A drive nut swings between two steel lugs on a pair of pivots, and this part is one pivot. Measured outward from the nut's flat side, a square rail's outer face is at 2.6 mm, with a slot 13 mm wide that the pivot passes; the lug lies from 12.6 to 16.6 mm and holds a bush of 12 mm bore. The nut has an M8 x 0.75 thread 4.9 mm deep, and behind it, 5.4 mm below the face, turns the drive screw. The pivot goes in from outside, through the bush. An M6 screw must hold a washer head or a small block on its outer end without pinching the lug. Each pivot carries up to 368 N across its axis, reversing. 600 a year.

Since it enters through the bush, nothing on the pivot may exceed 12 mm. It is turned from 303 stainless, which cuts freely and keeps a clean bearing surface without plating.

The journal is 11.92 mm in diameter and 17.1 mm long, so its end stands 0.5 mm outside the lug. The screw's head clamps on the pivot and leaves the lug free. In the rail's slot it has 0.5 mm on each side.

An M8 x 0.75 stub, 5 mm long, fills the nut's thread and stays 0.4 mm short of the drive screw. A 1.3 mm relief groove lets the shoulder pull down flat. Even if that shoulder took no moment, the inner end of the 7 mm groove would bear 368 N x 15.9 mm / 33.7 mm³ = 174 MPa.

Two flats, 10 mm apart and 6 mm long, start 3.5 mm from the shoulder. There a spanner reaches them between rail and lug. The outer end is tapped M6, 12 mm deep.

The part in build123d (millimetres):

```python
"""Trunnion. Screwed into the nut through the lug's bush, M8 x 0.75, and pulled down on its shoulder by the flats."""

from build123d import *

EDGE = 0.5  # lead-in chamfer
RUN = 0.08
PITCH = {2: 0.4, 3: 0.5, 4: 0.7, 5: 0.8, 6: 1, 8: 1.25, 10: 1.5}
FINE_RELIEF = 1.3  # the groove behind a fine thread
LUG_T = 4
NUT_LUG_X = 25
END_PLAY = 0.5
NUT_W = 24.8
TRUNNION_D, TRUNNION_THREAD, TRUNNION_STUB, TRUNNION_TAP, TRUNNION_FLATS, FLATS_AT = 12, 8, 5, 12, 10, (3.5, 9.5)
X, Y, Z = Vector(1, 0, 0), Vector(0, 1, 0), Vector(0, 0, 1)
UP = (Align.CENTER, Align.CENTER, Align.MIN)
CUT = Mode.SUBTRACT


def facing(at, way, x=None):
    """A place whose z points along way."""
    way = Vector(way)
    return Plane(at, x_dir=x or (Y if abs(way.normalized().X) > 0.9 else X - way.normalized() * way.normalized().X), z_dir=way).location


def lathed(points):
    """The half section (radius, z) of a round piece; a third number chamfers that corner, or rounds it if negative."""
    with BuildSketch(Plane.XZ) as sketch:
        with BuildLine():
            Polyline([p[:2] for p in points], close=True)
        make_face()
        for p in points:
            if len(p) > 2:
                (chamfer if p[2] > 0 else fillet)(sketch.vertices().sort_by_distance((p[0], p[1], 0))[0], abs(p[2]))
    return sketch.sketch


def hole(at, way, d, depth, point=False):
    """Drills the piece that is being built, from at along way."""
    with Locations(facing(at, way)):
        Cylinder(d / 2, depth, align=UP, mode=CUT)
        if point:
            with Locations((0, 0, depth)):
                Cone(d / 2, 0, 0.3 * d, align=UP, mode=CUT)


def tapped(at, way, d, depth):
    """A blind thread, with its core hole below."""
    hole(at, way, d, depth)
    hole(at, way, d - PITCH[d], depth + 2 * PITCH[d], point=True)


STRIKER_X = NUT_LUG_X + LUG_T + END_PLAY
TRUNNION_L = STRIKER_X - NUT_W / 2

r, stub = (TRUNNION_D - RUN) / 2, TRUNNION_THREAD / 2
with BuildPart() as part:
    revolve(lathed([(0, -TRUNNION_STUB), (stub, -TRUNNION_STUB, EDGE), (stub, -FINE_RELIEF), (stub - 0.5, -FINE_RELIEF), (stub - 0.5, 0), (r, 0), (r, TRUNNION_L, 0.3), (0, TRUNNION_L)]), Axis.Z)
    with Locations([(side * (TRUNNION_FLATS / 2 + 1), 0, FLATS_AT[0]) for side in (1, -1)]):
        Box(2, TRUNNION_D, FLATS_AT[1] - FLATS_AT[0], align=UP, mode=CUT)
    tapped((0, 0, TRUNNION_L), -Z, 6, TRUNNION_TAP)

result = part.part
```
